Closes the back of a 28 mm stepping motor and guards its plug. Datum: the face on the stator stack, outward positive.

- Stack: 28 square, corners cut by 2, bore 16.15; the rotor starts 1.5 inside it, with a 0.075 air gap. Seen from behind with the plug toward +X, four pegs, 1 across and 0.2 high, stand on its face at (12.3, 8) and each quarter turn from there.
- Bearing: 13 outside, 5 wide, from 0 to 5, free to slide. A wave washer, 9.5 by 12.7, presses on it with 37 N in 0.6 of room.
- The shaft ends at 6.5 and is turned by a screwdriver from behind.
- Ring board from 3.7 to 4.5: hole 17.5, octagon 12.3 from the axis; pins reach 5.1. On one side its 10.6 wide tab runs out to 18.2, with a 9 wide socket under it that opens at 18.5. Plug forces must not bend the board.
- Four M2.5x28 tie screws on a 23 square, heads 5 across and 2.1 high, must enter the front cap by about 4 past the 19 mm stack.
- 2,000 a year here; other motors share it.

The plug's hood and the hollow round the board would be slow to mill, and shared tooling pays for a die, so this is an A380 casting, machined from the stator's side. It is 7 mm long, with a hollow 5.5 deep that clears the pins.

A 16.13 spigot, 1.2 long, centres the cap in the stack, short of the rotor. Four conical pits, 1.8 across, clear the stack's pegs. The 13.02 pocket lets the bearing slide and is 5.6 deep: 5 for the bearing and 0.6 for the washer. An 8 mm hole admits the screwdriver and still leaves a floor under the washer.

The hood reaches 18.5 from the axis, level with the socket's mouth, with walls 1.5 thick. Its opening is 4.6 deep and closes round the board's tab with about 0.1 of play, so a tilting plug cannot bend it. The hub inside the board's ring backs it against the plug's push.

Corner notches 2.1 deep sink the screw heads flush. The screws then pass 4.9 of cap and 19 of stack, and 4.1 is left for the thread. The notches are cast, and straight walls would drag in the die, so theirs have 1.5 degrees of draft, which moves each wall by 0.055 at the back.

The model, in CadQuery:

```python
"""Rear cap."""

from math import cos, radians, sin, tan
import cadquery as cq

CLEARANCE = {2: 2.4, 2.5: 2.7, 3: 3.4}
LEAD_IN = 0.3
BEARING_624 = (4, 6.9, 13, 5)
BEARING_D = 13
SEAT_D = BEARING_D + 0.02  # the bearing slides in its seat
FRAME, CORNER, CORNER_R = 28, 2, 1
TIE_PITCH = 23
REAR_L = 7
NOTCH_R = 2.8
NOTCH_DEPTH = 2.1
CAP_DRAFT, CORE_DRAFT = 1.5, 3  # the dies' draft
POLES = 8
STATOR_BORE = 16.15
STATOR_LOCK = (12.3, 8)
LOCK_ROOM_D = 1.8
CAP_ROOM = 12.8
CAP_ROOM_R = 1.5
REAR_FLOOR = 1.5
CAP_FILLET = 0.8
HUB_D, HUB_STEP = 16.8, 0.3
SPIGOT_D, SPIGOT_H = STATOR_BORE - 0.02, 1.2
REAR_HOLE_D = 8
WAVE_ROOM = 0.6
BOARD_T = 0.8
TAB_W = 10.6
SOCKET_L = 6
SOCKET_H = 3.7
SOCKET_Y = 12.5
OUTLET_W, OUTLET_DEPTH = TAB_W + 0.7, SOCKET_H + BOARD_T + 0.1  # with its draft, 0.1 round the board's tab
HOOD_WALL, HOOD_END = 1.5, SOCKET_Y + SOCKET_L


def rectangle_points(dx, dy):
    return [(i * dx / 2, j * dy / 2) for i, j in ((1, 1), (-1, 1), (-1, -1), (1, -1))]


def turned(point, angle):
    c, s = cos(radians(angle)), sin(radians(angle))
    return point[0] * c - point[1] * s, point[0] * s + point[1] * c


TIE_POINTS = rectangle_points(TIE_PITCH, TIE_PITCH)
STATOR_LOCKS = [turned(STATOR_LOCK, 90 * k) for k in range(4)]


def revolved(profile):
    return cq.Workplane("XZ").polyline(profile).close().revolve(360, (0, 0, 0), (0, 1, 0))


def frame_corners():
    half = FRAME / 2
    return [turned(p, 90 * k) for k in range(4) for p in ((half, half - CORNER), (half - CORNER, half))]


def frame_outline():
    corners = frame_corners()
    return cq.Sketch().polygon(corners + corners[:1]).vertices().fillet(CORNER_R).reset()


def octagon(apothem, radius):
    corner = (apothem, apothem * tan(radians(180 / POLES)))
    corners = [turned(corner, 360 / POLES * k) for k in range(POLES)]
    return cq.Sketch().polygon(corners + corners[:1]).vertices().fillet(radius).reset()


def cap_shell(length, floor):
    """The cap's outside and its hollow. The face on the stator lies on z = 0, the cap above it."""
    depth = length - floor
    hub_top = HUB_D / 2 + depth * tan(radians(CORE_DRAFT))
    hub = revolved([(0, 0), (HUB_D / 2, 0), (hub_top, depth), (0, depth)])
    room = (
        cq.Workplane("XY")
        .placeSketch(octagon(CAP_ROOM, CAP_ROOM_R))
        .extrude(depth, taper=CORE_DRAFT)
        .cut(hub)
        .faces(">Z")
        .edges()
        .fillet(CAP_FILLET)
    )
    return cq.Workplane("XY").placeSketch(frame_outline()).extrude(length, taper=CAP_DRAFT).cut(room)


def cap_seats(blank, bore_depth, hole_d):
    """The spigot that centres the cap in the stator's bore, and the bearing's pocket."""
    tip, spigot, bore = -SPIGOT_H, SPIGOT_D / 2, SEAT_D / 2
    step = revolved([(0, tip), (CAP_ROOM - 1, tip), (CAP_ROOM - 1, HUB_STEP), (0, HUB_STEP)])
    nose = revolved([(0, tip), (spigot - LEAD_IN, tip), (spigot, tip + LEAD_IN), (spigot, HUB_STEP), (0, HUB_STEP)])
    pocket = revolved([(0, tip), (bore + LEAD_IN, tip), (bore, tip + LEAD_IN), (bore, bore_depth), (0, bore_depth)])
    hole = cq.Workplane("XY").circle(hole_d / 2).extrude(REAR_L + 1)
    return blank.cut(step).union(nose).cut(pocket).cut(hole)


def corner_notch():
    """The room for a tie screw's head in the rear cap."""
    centre = TIE_PITCH / 2 - NOTCH_R + 3 * NOTCH_R / 2
    return (
        cq.Workplane("XY", origin=(centre, centre, REAR_L - NOTCH_DEPTH))
        .placeSketch(cq.Sketch().rect(3 * NOTCH_R, 3 * NOTCH_R).vertices().fillet(NOTCH_R).reset())
        .extrude(NOTCH_DEPTH, taper=-CAP_DRAFT)  # wider toward the back, where the die draws off
    )


def hood():
    """The rear cap's guard round the socket, toward +X."""
    outline = cq.Sketch().rect(HOOD_END - CAP_ROOM, OUTLET_W + 2 * HOOD_WALL).vertices().fillet(CAP_FILLET).reset()
    return (
        cq.Workplane("XY", origin=((CAP_ROOM + HOOD_END) / 2, 0, 0))
        .placeSketch(outline)
        .extrude(OUTLET_DEPTH + HOOD_WALL, taper=CAP_DRAFT)
    )


def outlet():
    """The room in the rear cap's wall and hood that holds the socket and its tab against the stator."""
    return (
        cq.Workplane("XY", origin=((CAP_ROOM + HOOD_END) / 2, 0, 0))
        .rect(HOOD_END - CAP_ROOM + 2 * HOOD_WALL, OUTLET_W)
        .extrude(OUTLET_DEPTH, taper=CORE_DRAFT)
    )


body = cap_seats(cap_shell(REAR_L, REAR_FLOOR), BEARING_624[3] + WAVE_ROOM, REAR_HOLE_D)
cap = body.union(hood()).cut(outlet())

notch = corner_notch()
for k in range(4):
    cap = cap.cut(notch.rotate((0, 0, 0), (0, 0, 1), 90 * k))

tie_holes = cq.Workplane("XY").pushPoints(TIE_POINTS).circle(CLEARANCE[2.5] / 2).extrude(REAR_L + 1)
lock_room = cq.Solid.makeCone(LOCK_ROOM_D / 2, 0, LOCK_ROOM_D / 2)
lock_rooms = cq.Workplane("XY").pushPoints(STATOR_LOCKS).eachpoint(lambda loc: lock_room.moved(loc))

result = cap.cut(tie_holes).cut(lock_rooms)
```
